One part is to carry a driverless truck's electrical units and two cooling fans, so that they are wired on the bench and go in together.

Heights are from the floor, depths from the truck's front, widths from its middle.

- Fixing: the front faces of two posts, at depth 258 mm and 266 mm either side. M6 threads at 800 and 1190 mm.
- Fourteen units in three rows, 7 kg in all, each on two M4 screws from the front. They cover widths from −255 to 235 mm and heights from 771 to 1214 mm.
- A circuit board, 140 × 100 mm, stands on six M3 posts round width 165, height 1140 mm.
- Two 120 mm fans, 25 mm deep, blow sideways through vents in the doors. Fan centres: depth 180, height 1130 mm; screws on a 105 mm square. The doors are 448 mm from the middle. A slotted guard, 2 mm thick, covers each fan's inner face, under the same screws.
- No finger may reach a fan from an open door.
- The units' metal cases are earthed through the part, to the posts, which are painted.
- 150 a year.

The units need a flat field and the fans need two faces at right angles to it. One folded sheet gives both: a plate 582 × 470 mm, with a wing bent forward on each side, 400 mm from the middle. That leaves 48 mm to the door.

The wings are only 132 mm high, enough for a fan. Each has slots 4 mm wide and 8 mm apart in a 112 mm circle, which let the air through and keep fingertips out. The fan begins 4 mm behind the wing's outer face. A slot of 6 mm needs 10 mm to the blades (ISO 13857), 6 mm more than there is; for one of 4 mm, 2 mm is enough. Against 6 mm slots set 10 mm apart, this costs nearly a fifth of the open area. The guards on the fans' inner faces need the same slots, 4 mm wide and 8 mm apart, for which their 2 mm sheet is just thick enough; this is asked of their designer. The model below leaves out the guards.

The sheet is S235, 4 mm thick. The weight hardly matters; the threads do. An M4 thread gets nearly six turns in 4 mm, so units, board posts and fans screw straight in, without nuts behind. Four 6.6 mm holes take the screws to the posts.

All holes and slots are laser-cut in the flat, then the wings are bent and the threads tapped. The plate is zinc plated and not painted, because the cases are earthed through its surface. The posts' front faces must be kept free of paint round the four screws, so that the path goes on into the chassis.

The part in CadQuery (millimetres):

```python
"""Electrical plate. Two wings carry the fans behind the doors' upper vents."""

import math
import cadquery as cq

SIDES = (1, -1)  # right, left
CLEAR = {3: 3.4, 4: 4.5, 5: 5.5, 6: 6.6, 8: 9, 10: 11}  # clearance holes, ISO 273
POST = 50
POST_X = 266
POST_Y = 283
PANEL_Y, PANEL_T, PANEL_LOW, PANEL_TOP, PANEL_SCREW_Z = POST_Y - POST / 2, 4, 760, 1230, (800, 1190)
WING_X = 400
FAN_Y = 180
FAN_Z = 1130
FAN_HOLES = 105
UNITS = {  # x, z, width, height, depth on the electrical plate
    "Main fuse": (-230, 820, 50, 70, 35),
    "Charge diode": (-165, 820, 70, 70, 50),
    "Main contactor": (-95, 820, 60, 70, 60),
    "Precharge relay": (-40, 820, 40, 70, 40),
    "Distributor": (45, 820, 120, 70, 45),
    "Charge contactor": (140, 820, 60, 70, 60),
    "Pump contactor": (205, 820, 60, 70, 60),
    "Brake resistor": (-232, 965, 40, 140, 25),
    "Drive amplifier": (-140, 965, 120, 140, 50),
    "Steering amplifier": (-25, 965, 90, 140, 40),
    "Converter": (80, 965, 100, 140, 40),
    "Wireless switch": (185, 965, 90, 140, 35),
    "Computer": (-145, 1140, 190, 120, 55),
    "Safety controller": (25, 1140, 120, 120, 70),
}
EAR = 7  # the units' screws stand so far beyond their boxes
IO_AT = (165, 1140)
IO_HOLES = [(x, y) for x in (-64, 64) for y in (-44, 44)] + [(0, y) for y in (-30, 30)]


def grille(d):
    """Level slots, 4 wide and 8 apart, inside a circle; too narrow for a fingertip to reach the fan."""
    slots = cq.Workplane("YZ", origin=(0, FAN_Y, FAN_Z))
    for y in range(-48, 49, 8):
        slots = slots.pushPoints([(0, y)]).slot2D(round(2 * math.sqrt(d**2 / 4 - y**2)), 4)
    return slots.extrude(WING_X, both=True)


UNIT_SCREWS = [(x, z + k * (h / 2 + EAR)) for x, z, w, h, d in UNITS.values() for k in SIDES]
FAN_SCREWS = [(FAN_Y + i * FAN_HOLES / 2, FAN_Z + j * FAN_HOLES / 2) for i in SIDES for j in SIDES]

x, wing = POST_X + POST / 2, 66
depth = PANEL_Y - FAN_Y + wing

# bent sheet with the two wings
wings = cq.Workplane("XY", origin=(0, FAN_Y - wing, FAN_Z - wing))
inside = (
    wings.box(2 * (WING_X - PANEL_T), depth - PANEL_T, 2 * wing, centered=(True, False, False))
    .edges("|Z and >Y")
    .fillet(PANEL_T)
)
plate = (
    wings.box(2 * WING_X, depth, 2 * wing, centered=(True, False, False))
    .edges("|Z and >Y")
    .fillet(2 * PANEL_T)
    .cut(inside)
)

# panel between the posts
back = cq.Workplane("XZ", origin=(0, PANEL_Y, 0))
panel = (
    back.pushPoints([(0, (PANEL_LOW + PANEL_TOP) / 2)])
    .rect(2 * x, PANEL_TOP - PANEL_LOW)
    .extrude(PANEL_T)
    .edges("|Y")
    .fillet(6)
)
plate = plate.union(panel)

# screw holes in the panel
for d, points in (
    (4, UNIT_SCREWS),
    (3, [(IO_AT[0] + u, IO_AT[1] + v) for u, v in IO_HOLES]),
    (CLEAR[6], [(s * POST_X, z) for s in SIDES for z in PANEL_SCREW_Z]),
):
    plate = plate.cut(back.pushPoints(points).circle(d / 2).extrude(PANEL_T))

# fan openings and screw holes in the wings
plate = plate.cut(grille(112))
plate = plate.cut(cq.Workplane("YZ").pushPoints(FAN_SCREWS).circle(2).extrude(WING_X, both=True))

result = plate
```
